One track of a pool-cleaning robot must run freely forward but stand still when the drive reverses, and this piece, 20,000 a year, does the blocking between the side frame and a gear's hollow drum. From the frame's face rises a fixed hexagon, 16 mm across flats and 7.2 mm high, tapering by 0.6 degrees; round it turns the drum with 18 internal saw teeth, points at 22.4 mm radius and valleys at 23.7 mm, and another ratchet wheel begins 7.5 mm above the face. Seen from the drum toward the frame, it must hold the drum against 1.5 N m clockwise and let it slip counterclockwise at 35 rpm for hours, under chlorinated water.

Separate pawls would need pins and springs in a space 7.5 mm high. One acetal moulding does it all: a hub with a tapered hexagonal hole, a 2.8 mm plate, and two springy arms on opposite sides.

Each arm pushes along its length. At a lever of 18.7 mm, 1.5 N m puts 40 N on each. An arm 19 mm long and 6.6 mm high, which its draft thins from 1.4 mm at the frame to 1.26 mm at the top, buckles at about 190 N with its tip seated in a valley.

Slipping sets the upper limit on thickness. To pass a tooth the tip bends in by 1.5 mm, a strain of 3 × 1.4 × 1.5 / (2 × 19²) = 0.9%, or some 23 MPa. This happens 35 × 18 = 630 times a minute, so thicker arms would tire sooner; the life is to be tested.

All features rise from one flat face, so the mould needs no side cores.

The model, in CadQuery:

```python
"""Backstop pawl. Keyed to the hexagon on the far side frame."""

import math
import cadquery as cq

LEAST_DRAFT = 0.6
BACKSTOP_HEX = 16
PAWL_TIP, PAWL_ROOT, PAWL_HIGH, PAWL_REACH = (-13.5, 19.4), 5.5, 7, 19
BACKSTOP_ARM = 1.4


def pawl_wings(thick):
    """A plate with two springy arms, which push counterclockwise along their length."""
    x, y = PAWL_TIP
    half = [(-7, 11), (PAWL_ROOT, y - 4.5), (PAWL_ROOT, y), (10, y), (PAWL_REACH, 8), (PAWL_REACH, 4)]
    plate = cq.Workplane("XY").polyline([*half, *[(-u, -v) for u, v in half]]).close().extrude(2.8)
    root = (
        cq.Workplane("XY", origin=(PAWL_ROOT, y - 7, 0))
        .rect(3.2, 7, centered=False)
        .extrude(PAWL_HIGH, taper=LEAST_DRAFT)
    )
    arm = (
        cq.Workplane("XY", origin=(x, y - thick, 0))
        .rect(PAWL_ROOT + 1 - x, thick, centered=False)
        .extrude(PAWL_HIGH - 0.4, taper=LEAST_DRAFT)
    )
    wing = root.union(arm)
    return plate.union(wing).union(wing.rotate((0, 0, 0), (0, 0, 1), 180))


hub = cq.Workplane("XY").circle((BACKSTOP_HEX + 6) / 2).extrude(PAWL_HIGH, taper=LEAST_DRAFT)
hexagon = (
    cq.Workplane("XY")
    .polygon(6, 2 * (BACKSTOP_HEX + 0.06) / math.sqrt(3))
    .extrude(PAWL_HIGH, taper=LEAST_DRAFT)
)

result = pawl_wings(BACKSTOP_ARM).union(hub).cut(hexagon)
```
